This link joins shoulder and elbow of a robot arm and hides the cables between them. 40 a year.

Datum: the forearm's middle plane, z = 0, with the shoulder axis at x = 0.

- Shoulder drive: output face at z = 116 mm, 120 mm pilot, eight M10 on a 96 mm circle, 8 mm dowel. Its 190 mm flange lies behind that face. The fixed shoulder ends at z = 88.
- Elbow drive, at x = 650 mm: flange seat at z = 82, 110 mm body, eight M6 and a 6 mm dowel on a 123 mm circle. Its plugged motor reaches z = 209.
- Forearm and covers swing past up to z = 81. Round the elbow drive the elbow's skirt, 142 mm inside and 156 mm outside, reaches z = 94.
- A cable bundle up to 19 mm across runs from one drive's centre over the other's motor, bent no tighter than 30 mm.
- Two round caps close the outer face at z = 228, on O-rings 145 x 2 and 90 x 2 mm, each with three M5, on 174 and 114 mm circles. The smaller one carries a breather.
- Peak moment 1,250 N m at the shoulder.
- The whole 119 kg arm is lifted by this link.
- Screws are reached from outside; IP65.

Both neighbours lie on the same side, so the link is a closed box beside them, from z = 112 to about 225 mm along its beam. It tapers from 222 mm deep at the shoulder to 158 at the elbow. Cast hollow in A356 with 13 mm walls, it sees about 4 MPa at mid-length even if the full 1,250 N m acted there; stiffness is what the depth buys.

One long core makes the room for the cables. It comes out through the two round mouths in the outer face, which finish at 148 and 93 mm. The larger one later lets a key reach the shoulder drive's screws. A cored channel beside the small mouth gives the bundle its bend over the motor.

A 14 mm floor sits on the shoulder drive, with a skirt round its flange that stops 2 mm from the shoulder. The elbow drive bears on a 24 mm seat. The seats are milled from 2 or 3 mm of stock, except the shoulder drive's: as drawn, its recess, 196 mm across and 22 mm deep, is cut from the solid. The casting is 45 mm thick there beside 13 mm walls, and is likely to shrink porous under the drive's screws; the pattern must form the recess, with 3 mm of stock, before the link is cast. A boss in the small end holds an M16 thread for the lifting eye.

The part in build123d (millimetres):

```python
"""Upper arm."""

import math
from bisect import bisect
from functools import cache
from itertools import accumulate
from typing import NamedTuple
from build123d import *

ARM_SIDE = 50  # the forearm's plane lies beside axis 1
UPPER_ARM = 650
PITCH = {3: 0.5, 4: 0.7, 5: 0.8, 6: 1, 8: 1.25, 10: 1.5, 12: 1.75, 16: 2}
CLEAR = {3: 3.4, 4: 4.5, 5: 5.5, 6: 6.6, 8: 9, 10: 11, 12: 13.5, 16: 17.5}
PILOT_PITCHES, DRILL_POINT, JIG_POINT = 2.5, 140, 118  # a blind tap hole runs on past its thread
LEAD_IN = 0.5
STOCK = 3
DRAFT = 2
SEAT_STOCK = 2  # on the cored faces that are milled for the heads of the joints' screws
SEAM = 2
ZERO_D, ZERO_DEEP, ZERO_OFF = 4, 4, 10  # a hole on each side of a joint's seam; a gauge with two pins enters both when the axis is at zero
BORED_UP_TO, PILOT_PLAY = 100, (0.06, 0.14)  # round a reducer's pilot: in a bored seat, in a larger, milled one
SMALL_BEARING, SEAT_GRIP, JOURNAL_GRIP = 25, (0.006, 0.02), (0.004, 0.01)  # small ball bearings K7 and k5, the others N7 and k5


class Reducer(NamedTuple):
    """A bought reducer with its crossed roller bearing and lip seals. Depths count back from the output face."""
    name: str
    ratio: int
    rated: float
    peak: float
    out_d: float
    seal_d: float
    ring_d: float  # outside of the bearing
    body_d: float
    flange_d: float
    nose: float  # the case's front
    seat: float  # the flange's back
    flange_t: float
    length: float
    seal_w: float
    ring_w: float
    case_screws: tuple  # size, length, count, circle
    out_screws: tuple
    dowel: float
    floor: float  # of the link that it carries
    grams: tuple  # case, output, input, each bearing ring
    both_ways: bool = False  # it has a second set of holes, for screws from behind


class Plug(NamedTuple):
    """A keyed, latched 600 V connector with two rows of four poles: three phases, earth, the brake's pair, the screen and a spare.
    The socket carries earth and screen on to the motor under its screw."""
    name: str
    pitch: float
    amps: int
    wide: float
    long: float
    high: float  # of the socket
    neck: float  # the winding's leads come in here
    neck_l: float

    foot = property(lambda p: (-1, p.long / 2 + 4))  # its screw, from the neck


class Motor(NamedTuple):
    """A frameless servo motor in a turned housing, with brake and encoder. Depths count back from the housing's front."""
    name: str
    torque: float
    housing_d: float
    stator_d: float
    stator_l: float
    rotor_d: float
    journal: float
    bearing: tuple  # name, outside, width
    bore: float  # of the shaft
    tube: tuple  # cable tube: outside, inside
    tie: tuple  # screws through shield and housing: size, length, circle
    brake: tuple  # outside, length, disc, screw size, screw length, circle
    spring: tuple  # wave spring: thickness, waves, squeeze, newtons
    plug: Plug
    socket_r: float  # its socket's neck, outside brake and encoder
    key: tuple  # DIN 6885-3, one in each shaft end: wide, high, long, and its depth in the shaft
    shaft_out: float
    grams: tuple  # stator, rotor, brake, its disc, encoder

    front_wall = property(lambda m: m.bearing[2] + BEARING_LIP)
    stator_at = property(lambda m: m.front_wall + WINDING_GAP)
    housing_l = property(lambda m: m.stator_at + m.stator_l + WINDING_GAP)
    rear_bearing_at = property(lambda m: m.housing_l - SHIELD_SPIGOT)
    brake_at = property(lambda m: m.rear_bearing_at + m.bearing[2] + SHIELD_LIP)
    encoder_at = property(lambda m: m.brake_at + m.brake[1])
    length = property(lambda m: m.encoder_at + ENCODER_L)
    bearing_seat = property(lambda m: seat_for(m.bearing[1]))
    journal_d = property(lambda m: journal_for(m.journal))
    seat_d = property(lambda m: m.journal + 3)  # under the rotor
    end_d = property(lambda m: m.journal - 2)  # both shaft ends
    hub_d = property(lambda m: m.end_d + 7)  # the hubs that are keyed on them
    pilot_d = property(lambda m: m.bearing[1] + 8)
    lead_r = property(lambda m: min(m.socket_r, (m.stator_d - m.plug.neck) / 2 - 1.5))  # where the winding's leads enter the shield
    way_d = property(lambda m: m.tube[0] + 10)  # through the link's floor, for the harness


BEARING_LIP = 2
SHIELD_LIP = 3
SHIELD_SPIGOT = 2.5
WINDING_GAP = 3
ENCODER_L = 10
OUT_PILOT, SKIRT_PLAY = 4, 3  # a link's recess for the output; room round the reducer's flange
LARGE_PLUG = Plug("L", 5.7, 23, 15, 27, 15, 8, 4)
BIG = Reducer("hollow cycloidal reducer size 170", 81, 560, 1250, 120, 150, 150, 160, 190, 6, 28, 12, 62, 10, 16, (8, 30, 8, 175), (10, 30, 8, 96), 8, 14, (3450, 3100, 200, 390), True)
MID = Reducer("hollow cycloidal reducer size 110", 81, 200, 480, 70, 90, 100, 110, 136, 6, 24, 10, 48, 10, 13, (6, 25, 8, 123), (8, 25, 8, 56), 6, 12, (1560, 950, 110, 175))
BIG_MOTOR = Motor("L", 8.5, 156, 133, 60, 82, 50, ("6810", 65, 7), 40, (38, 35), (5, 90, 145), (104, 22, 80, 4, 40, 92), (0.6, 7, 0.6, 200), LARGE_PLUG, 60.5, (6, 4, 18, 2.5), 24, (3820, 1320, 950, 195, 200))
EARTH_LUG = (4, 8, 1, 14)
EARTH_SCREW_L = 10
SHOULDER_FACE = -138
ARM_PARTING, ARM_FACE, ARM_WALL, ARM_LEDGE, HUB_WALL = 170, 228, 13, 13, (14, 10)
HUB_R, HUB_EDGE, HUB_BLEND = (113, 81), (9, 9), 8  # at the shoulder, at the elbow
ELBOW_FACE, ELBOW_SINK, ELBOW_SEAT_T = 96, 14, 24  # reducer 3 sits on a spigot that reaches into the elbow
BEAM = [(0, -111, 111, 112, 225, 5.5, ARM_PARTING), (UPPER_ARM / 2, -95, 95, 112, 225.5, 5.5, ARM_PARTING), (UPPER_ARM, -79, 79, 112, 224, 5.5, ARM_PARTING)]
BEAM_ROOM = (58, 622)
ARM_SEAT, ARM_EARTH_AT, ARM_POSTS = 146, (40, -52), [(62, -18), (62, 18)]  # the milled floor for the heads of the screws, and three threads in it
ARM_CHANNEL = (32, (612, 207), (550, 188))  # cored under the small cap's seat, for the harness's arch: across, and x, z of its ends
CAP_SCREW_R = (87, 57)
CAP_TURN = (60, 0)
CAP_PLUG = (56, 35)
O_RING_BORES = (145, 90)
O_RING = 2
O_RING_SQUEEZE = 0.4
HUB_MOUTH = [bore / 2 + O_RING - O_RING_SQUEEZE for bore in O_RING_BORES]
VENT_D, VENT_RING, VENT_SINK = 4, (9, 1.5), 1.2  # from the breather into the arm, sealed by an O-ring
EYE_Z, EYE_SCREW, EYE_SINK = 190, 16, (22, 2)  # the lifting thread in the arm's end
EYE_SEAT, EYE_BOSS = (38, 4), 29  # a spot face for the 35 mm collar of an eye bolt DIN 580 M16: across, deep; the wall there
SPACER_STUD = 8


class Holes(NamedTuple):
    """Equal holes into the face `on`. kind: through, spot through, blind, tap, tap through, ream, blind ream or ream through. sink: a counterbore's diameter and depth."""
    on: Plane
    at: list
    d: float
    depth: float
    kind: str = "through"
    sink: tuple = None
    fine: float = None  # a fine thread's pitch

    pitch = property(lambda h: h.fine or PITCH[h.d])


class Bore(NamedTuple):
    """A stepped bore into the face `on`: each step's diameter and depth, with a lead-in at its mouth."""
    on: Plane
    steps: list


class Slot(NamedTuple):
    """A milled slot with round ends into the face `on`, between the centres a and b."""
    on: Plane
    a: tuple
    b: tuple
    wide: float
    depth: float


def polar(r, degrees):
    return r * math.cos(math.radians(degrees)), r * math.sin(math.radians(degrees))


def circle_of(count, d, first=None):
    return [polar(d / 2, (180 / count if first is None else first) + 360 * k / count) for k in range(count)]


def lean(height, degrees=DRAFT):
    return abs(height) * math.tan(math.radians(degrees))


def level(z, up=1):
    return Plane((0, 0, z), x_dir=(1, 0, 0), z_dir=(0, 0, up))


def facing_back(plane, by=0):
    """The plane `by` further along its normal, turned over about its x."""
    return Plane(plane.origin + plane.z_dir * by, x_dir=plane.x_dir, z_dir=-plane.z_dir)


def turned(corners, on=Plane.XY):
    """The solid of revolution of (r, z) corners about the normal of `on`."""
    with BuildPart() as part:
        with BuildSketch(Plane.XZ):
            Polygon(*corners, align=None)
        revolve(axis=Axis.Z)
    return on.location * part.solid()


def ring(bore, d, z0, z1, on=Plane.XY):
    return turned([(bore / 2, z0), (d / 2, z0), (d / 2, z1), (bore / 2, z1)], on)


def block(x0, x1, y0, y1, z0, z1):
    return Solid.make_box(x1 - x0, y1 - y0, z1 - z0, Plane((x0, y0, z0)))


def past(plane, size=2000):
    """All that lies on the side to which the plane's normal points."""
    return plane.location * block(-size / 2, size / 2, -size / 2, size / 2, 0, size / 2)


def hole_shape(holes):
    r, depth = holes.d / 2, holes.depth
    side = [(holes.sink[0] / 2, 0), (holes.sink[0] / 2, -holes.sink[1]), (r, -holes.sink[1])] if holes.sink else [(r, 0)]
    side.append((r, -depth))
    if holes.kind == "tap":
        r, pilot = (holes.d - holes.pitch) / 2, depth + PILOT_PITCHES * holes.pitch
        side += [(r, -depth), (r, -pilot)]
        depth = pilot
    point = 0 if "through" in holes.kind else r / lean(1, (JIG_POINT if "blind" in holes.kind else DRILL_POINT) / 2)
    return turned([(0, 0), *side, (0, -depth - point)])


def bore_shape(bore):
    side, top = [], 0
    for d, depth in bore.steps:
        side += [(d / 2 + LEAD_IN, -top), (d / 2, -top - LEAD_IN), (d / 2, -depth)]
        top = depth
    return turned([(0, 0), *side, (0, -top)], bore.on)


def slot_outline(slot):
    middle = (Vector(slot.a) + Vector(slot.b)) / 2
    with BuildSketch(slot.on) as outline:
        SlotCenterPoint(middle, slot.b, slot.wide)
    return outline.sketch.face()


def slot_shape(slot):
    return Solid.extrude(slot_outline(slot), slot.on.z_dir * -slot.depth)


def machine(*features):
    """Cuts bores, slots and holes from the part that is being built."""
    for feature in features:
        if isinstance(feature, Bore):
            add(bore_shape(feature), mode=Mode.SUBTRACT)
        elif isinstance(feature, Slot):
            add(slot_shape(feature), mode=Mode.SUBTRACT)
        else:
            shape = hole_shape(feature)
            add([feature.on.location * Pos(*spot) * shape for spot in feature.at], mode=Mode.SUBTRACT)


def section(x, y0, y1, z0, z1, n, mid, slope):
    """A link's outline across X: y0 to y1 wide at height mid, z0 to z1 high. n: 2 an ellipse, 6 nearly square, above and below. Both halves lean in by the draft."""
    y, half, edges = (y0 + y1) / 2, (y1 - y0) / 2, []
    for high, power in zip((z1 - mid, z0 - mid), n):
        drawn_in = min(slope * abs(high), 0.6 * half)
        turns = [k * math.pi / 400 for k in range(401)]
        rise = [abs(math.sin(t)) ** (2 / power) if 0 < k < 400 else 0 for k, t in enumerate(turns)]
        fine = [Vector(x, y + (half - drawn_in * r) * math.copysign(abs(math.cos(t)) ** (2 / power), math.cos(t)), mid + high * r) for t, r in zip(turns, rise)]
        run = [0, *accumulate((b - a).length for a, b in zip(fine, fine[1:]))]
        spots = [(bisect(run, s := run[-1] * k / 12) - 1, s) for k in range(1, 12)]
        points = [fine[0], *(fine[i] + (fine[i + 1] - fine[i]) * ((s - run[i]) / (run[i + 1] - run[i])) for i, s in spots), fine[-1]]
        ways = [Vector(0, -drawn_in, way * high).normalized() * (run[-1] / 12) for way in (1, -1)]
        edges.append(Edge.make_spline(points, ways, parameters=list(range(13)), scale=False))
    return Wire(edges)


def even(rows, count):
    """Rows at even steps, on curves that pass through the given ones and never overshoot them."""
    steps = [b[0] - a[0] for a, b in zip(rows, rows[1:])]
    rates = [[(v - u) / h for u, v in zip(a, b)] for a, b, h in zip(rows, rows[1:], steps)]
    slopes = [rates[0], *([2 * p * q / (p + q) if p * q > 0 else 0 for p, q in zip(a, b)] for a, b in zip(rates, rates[1:])), rates[-1]]
    out = []
    for i in range(count):
        s, k = i * sum(steps) / (count - 1), 0
        while k < len(steps) - 1 and s > steps[k]:
            s, k = s - steps[k], k + 1
        t, h = s / steps[k], steps[k]
        out.append([(1 + 2 * t) * (1 - t) ** 2 * a + t * (1 - t) ** 2 * h * p + t * t * (3 - 2 * t) * b + t * t * (t - 1) * h * q for a, b, p, q in zip(rows[k], rows[k + 1], slopes[k], slopes[k + 1])])
    return out


def body(rows, wall=0.0, draft=1.5, at=Plane.XY, count=9):
    """A smooth solid along X through rows (x, y0, y1, z0, z1, n, mid); with a wall, the room inside it."""
    rows = even([(*r[:5], *(r[5] if isinstance(r[5], tuple) else (r[5], r[5])), r[6]) for r in rows], count)
    return Solid.make_loft([at * section(x, y0 + wall, y1 - wall, z0 + wall, z1 - wall, n, mid, lean(1, draft)) for x, y0, y1, z0, z1, *n, mid in rows])


def drum(r, z0, parting, z1, on=Plane.XY, edge=0):
    """A round body that is widest at the parting; `edge` breaks its corners."""
    r0, r1 = r - lean(parting - z0), r - lean(z1 - parting)
    side = [(r0 - edge, z0), (r0, z0 + edge), (r, parting), (r1, z1 - edge), (r1 - edge, z1)] if edge else [(r0, z0), (r, parting), (r1, z1)]
    return turned([(0, z0), *dict.fromkeys(side), (0, z1)], on)


def case_holes(reducer, behind=False):
    return circle_of(*reducer.case_screws[2:], 0 if behind else None)


def out_holes(reducer, behind=False):
    return circle_of(*reducer.out_screws[2:], 0 if behind else None)


def dowel_hole(reducer):
    return [(reducer.out_screws[3] / 2 - 2 * reducer.dowel * reducer.both_ways, 0)]


def case_dowel(reducer):
    count, circle = reducer.case_screws[2:]
    return [polar(circle / 2, 90 / count * reducer.both_ways)]


def pilot_bore(d):
    return d + PILOT_PLAY[d > BORED_UP_TO]


def seat_for(d):
    return d - SEAT_GRIP[d > SMALL_BEARING]


def journal_for(d):
    return d + JOURNAL_GRIP[d > SMALL_BEARING]


def screw_holes(face, spots, size, depth, tapped):
    return Holes(face, spots, size, depth, "tap through") if tapped else Holes(face, spots, CLEAR[size], depth)


def case_dowel_hole(reducer, face):
    return Holes(face, case_dowel(reducer), reducer.dowel, reducer.dowel + 2, "ream")


def host_features(reducer, joint, wall, behind=False, blind=False):
    """The bore, the screw holes and the dowel's hole for a reducer whose output face lies at `joint`."""
    face, (size, length) = joint.offset(-reducer.seat), reducer.case_screws[:2]
    holes = screw_holes(face, case_holes(reducer, behind), size, wall + 1 + SEAT_STOCK * behind, not behind)
    return [Bore(face, [(pilot_bore(reducer.body_d), wall + STOCK)]), holes._replace(depth=length - reducer.flange_t + 1.5, kind="tap") if blind else holes, case_dowel_hole(reducer, face)]


def link_features(reducer, motor, joint, sink=0, behind=False):
    """The skirt over the reducer's flange, the pilot, the cable way, and holes for screws and dowel."""
    deep, through = reducer.seat - SEAM + sink, reducer.floor + 1 + SEAT_STOCK * (not behind)
    floor = facing_back(joint)
    return [Bore(facing_back(joint, -deep), [(reducer.flange_d + 2 * SKIRT_PLAY, deep - OUT_PILOT), (pilot_bore(reducer.out_d), deep), (motor.way_d, deep + through)]),
            screw_holes(floor, out_holes(reducer, behind), reducer.out_screws[0], through, behind), Holes(floor, dowel_hole(reducer), reducer.dowel, through, "ream through")]


def zero_hole(axis, z, r, direction):
    """One of a joint's two gauge holes: toward the normal of `axis`, from radius r at height z."""
    out = axis.from_local_coords((*polar(1, direction), 0)) - axis.origin
    return Holes(Plane(axis.from_local_coords((*polar(r, direction), z)), z_dir=out), [(0, 0)], ZERO_D, ZERO_DEEP, "blind ream")


def earth_tap(face, spot):
    """The thread of a casting's own earth screw; the paint leaves its seat bare."""
    return Holes(face, [spot], EARTH_LUG[0], EARTH_SCREW_L, "tap")


def clip_tap(face, spot):
    return Holes(face, [spot], 5, SPACER_STUD + 1.5, "tap")


JOINT2_LINK = level(-SHOULDER_FACE - ARM_SIDE + BIG.seat)
JOINT3_LINK = level(ELBOW_FACE - ELBOW_SINK - MID.seat, -1)
JOINT3_HOST = Pos(UPPER_ARM, 0, 0) * JOINT3_LINK
ARM_ROOT = JOINT2_LINK.origin.Z - BIG.seat + SEAM
ELBOW_SEAT = ELBOW_FACE - ELBOW_SINK
HUB_AT = [Plane.XY, Pos(UPPER_ARM, 0, 0) * Plane.XY]
CAP_HOLES = [circle_of(3, 2 * r, turn) for r, turn in zip(CAP_SCREW_R, CAP_TURN)]
ARM_INNER = [*link_features(BIG, BIG_MOTOR, JOINT2_LINK), *host_features(MID, JOINT3_HOST, ELBOW_SEAT_T)]
ARM_MOUTHS = [Bore(hub.offset(ARM_FACE), [(2 * r, ARM_LEDGE + 1)]) for hub, r in zip(HUB_AT, HUB_MOUTH)]
ARM_TAPS = [Holes(hub.offset(ARM_FACE), spots, 5, 8.5, "tap") for hub, spots in zip(HUB_AT, CAP_HOLES)]  # blind: they lie outside the O-rings
ARM_VENT = Holes(HUB_AT[1].offset(ARM_FACE), [polar(*CAP_PLUG)], VENT_D, ARM_LEDGE + 2, sink=(VENT_RING[0] + 2 * VENT_RING[1], VENT_SINK))
ARM_FLOOR = JOINT2_LINK.offset(BIG.floor)
ARM_FLOOR_TAPS = [earth_tap(ARM_FLOOR, ARM_EARTH_AT), *(clip_tap(ARM_FLOOR, spot) for spot in ARM_POSTS)]
ARM_ZEROS = [zero_hole(HUB_AT[0], ARM_ROOT + ZERO_OFF, HUB_R[0] - 2, 90), zero_hole(HUB_AT[1], ELBOW_FACE + ZERO_OFF, HUB_R[1] - 2, 0)]
ARM_END = Plane((UPPER_ARM + HUB_R[1], 0, EYE_Z), x_dir=(0, 1, 0), z_dir=(1, 0, 0))
ARM_EYE_SEAT = Holes(ARM_END, [(0, 0)], *EYE_SEAT, "spot through")
ARM_EYE = Holes(ARM_END.offset(-EYE_SEAT[1]), [(0, 0)], EYE_SCREW, EYE_BOSS - EYE_SEAT[1] + 1, "tap through", EYE_SINK)


def hub_skin(r, edge, z0, on):
    top = ARM_FACE + STOCK
    side = r - lean(top - 4 * edge - ARM_PARTING)
    with BuildPart() as hub:
        with BuildSketch(Plane.XZ):
            with BuildLine():
                Polyline((r - edge - 2, top), (0, top), (0, z0), (r - lean(ARM_PARTING - z0), z0), (r, ARM_PARTING), (side, top - 4 * edge))
                TangentArc((side, top - 4 * edge), (r - edge - 2, top), tangent=(-lean(1), 1))
            make_face()
        revolve(axis=Axis.Z)
    return on.location * hub.solid()


@cache
def upper_arm_skin():
    with BuildPart() as skin:
        add(body(BEAM, count=3))
        for r, edge, z, on in zip(HUB_R, HUB_EDGE, (ARM_ROOT - STOCK, ELBOW_FACE), HUB_AT):
            add(hub_skin(r, edge, z, on))
            fillet(skin.edges(Select.NEW), HUB_BLEND)
        add(drum(MID.flange_d / 2 + 1, ELBOW_SEAT - STOCK, ELBOW_FACE + 1, ELBOW_FACE + 1, HUB_AT[1]))
        fillet(skin.edges(Select.NEW), SEAM + 0.5)
    return skin.solid()


@cache
def upper_arm_room():
    ceiling, floors = ARM_FACE - ARM_LEDGE, (ARM_FLOOR.origin.Z + SEAT_STOCK, ELBOW_SEAT + ELBOW_SEAT_T)
    with BuildPart() as beam:
        add(body(BEAM, ARM_WALL, count=3))
        add(block(*BEAM_ROOM, -HUB_R[0], HUB_R[0], 0, ceiling - 1), mode=Mode.INTERSECT)
    with BuildPart() as room:
        add(beam.part)
        for r, wall, mouth, floor, on in zip(HUB_R, HUB_WALL, HUB_MOUTH, floors, HUB_AT):
            add(drum(r - wall, floor, ARM_PARTING, ceiling, on, edge=3))
            add(drum(mouth - STOCK, ceiling - 1, ceiling - 1, ARM_FACE + STOCK, on))
        add(drum(MID.body_d / 2 - STOCK, ELBOW_SEAT - STOCK, floors[1] + 1, floors[1] + 1, HUB_AT[1]))
        start, end = (Vector(x, 0, z) for x, z in ARM_CHANNEL[1:])
        add(ring(0, ARM_CHANNEL[0], 0, (end - start).length, Plane(start, z_dir=end - start)))
        add(ring(0, ARM_SEAT + 2 * STOCK, 0, floors[0]), mode=Mode.SUBTRACT)
        add(block(UPPER_ARM + HUB_R[1] - EYE_BOSS, UPPER_ARM + HUB_R[1], -17, 17, EYE_Z - 17, ceiling + 1) - ring(0, 2 * HUB_MOUTH[1], 0, ARM_FACE, HUB_AT[1]), mode=Mode.SUBTRACT)  # boss of the lifting thread
    return room.solid()


with BuildPart() as arm:
    add(upper_arm_skin())
    add(upper_arm_room(), mode=Mode.SUBTRACT)
    add([past(level(ARM_FACE)), ring(0, 3 * HUB_R[0], 0, ARM_ROOT), ring(0, 3 * HUB_R[1], 0, ELBOW_SEAT, HUB_AT[1]), ring(0, ARM_SEAT, 0, STOCK, ARM_FLOOR)], mode=Mode.SUBTRACT)
    machine(*ARM_INNER, *ARM_MOUTHS, *ARM_TAPS, ARM_VENT, ARM_EYE_SEAT, ARM_EYE, *ARM_FLOOR_TAPS, *ARM_ZEROS)

result = arm.part
```
